Under the machine's hood, two drives and a circuit board need a common base, and are screwed on once it is in the machine. Take the middle of its four fixing points as datum, x to the right, y to the rear.

Fixings: M8 threads at x ±140, y ±95, on two steel tubes that stand 20 above the floor pan.

To be mounted on top:
- inverter, 1.1 kg, centred at (-81, -73), two M4 screws 58 ahead and behind;
- motor drive, 0.7 kg, centred at (45, -73), same screws;
- board, centred at (0, 60), on six M3 spacers with 5 mm studs, at x -95, 0, 95 and 50 ahead and behind.

A base rail lies at x -165 and a cross tube at y -150. On the right the blower's intake silencer, already in place, ends at x 164, higher than the plate. The drives give off heat. The blower next to them shakes. 30 a year.

Everything screws on from above and the fixing points are level, so a flat plate is enough, with no bends. I cut it by laser from 3 mm aluminium 5052, which spreads the drives' heat and needs no paint.

It measures 314 x 264 and stays 8 clear of the rail, 9 of the cross tube and 7 of the silencer, so it drops in from above.

Once the panel is in, nobody can hold a nut beneath it. The drives' four M4 screws therefore go into clinch nuts pressed in from below, where the 20 mm under the plate leaves them room. The board's spacers screw into six M3 threads tapped in the plate: 3 mm gives six turns, plenty for a light board. Four 9 mm holes take the M8 screws and allow for the welded tubes' tolerance.

CAD program (CadQuery, mm):

```python
"""Drive panel. x and y count from the machine's zero: the middle of the four fixing points is (-215, -1345). z = 0 is the underside."""

import cadquery as cq

CLEAR = {3: 3.4, 4: 4.5, 5: 5.5, 6: 6.6, 8: 9, 10: 11, 12: 13.5}
CLINCH = {4: 5.4}  # holes for self-clinching nuts in sheet
BLOWER_Y = -1345
SKID_HOLE = 95
SKID_XS = (190, 330, -355, -75)
PANEL_T, DRIVE_PANEL = 3, (-372, -58, -1486, -1222)
INVERTER, INVERTER_AT = (68, 128, 130), (-296, -1418)
BELT_DRIVE, BELT_DRIVE_AT = (110, 128, 60), (-170, -1418)
BOARD_AT = (-215, -1285)
BOARD_HOLES = [(x, y) for x in (-95, 0, 95) for y in (-50, 50)]
UNIT_EAR = 6


def about(centre, points):
    return [(centre[0] + x, centre[1] + y) for x, y in points]


def ears(size):
    """Where the two screws of a panel unit stand."""
    return [(0, s * (size[1] / 2 - UNIT_EAR)) for s in (1, -1)]


DRIVE_UNITS = ((INVERTER, INVERTER_AT), (BELT_DRIVE, BELT_DRIVE_AT))
DRIVE_PANEL_SCREWS = [(x, BLOWER_Y + s * SKID_HOLE) for x in SKID_XS[2:] for s in (1, -1)]

x0, x1, y0, y1 = DRIVE_PANEL

panel = (
    cq.Workplane("XY")
    .center((x0 + x1) / 2, (y0 + y1) / 2)
    .rect(x1 - x0, y1 - y0)
    .extrude(PANEL_T)
    .edges("|Z")
    .fillet(5)
)

holes = (
    cq.Workplane("XY")
    .pushPoints(DRIVE_PANEL_SCREWS)
    .circle(CLEAR[8] / 2)
    .pushPoints([p for size, place in DRIVE_UNITS for p in about(place, ears(size))])
    .circle(CLINCH[4] / 2)
    .pushPoints(about(BOARD_AT, BOARD_HOLES))
    .circle(3 / 2)
    .extrude(PANEL_T)
)

result = panel.cut(holes)
```
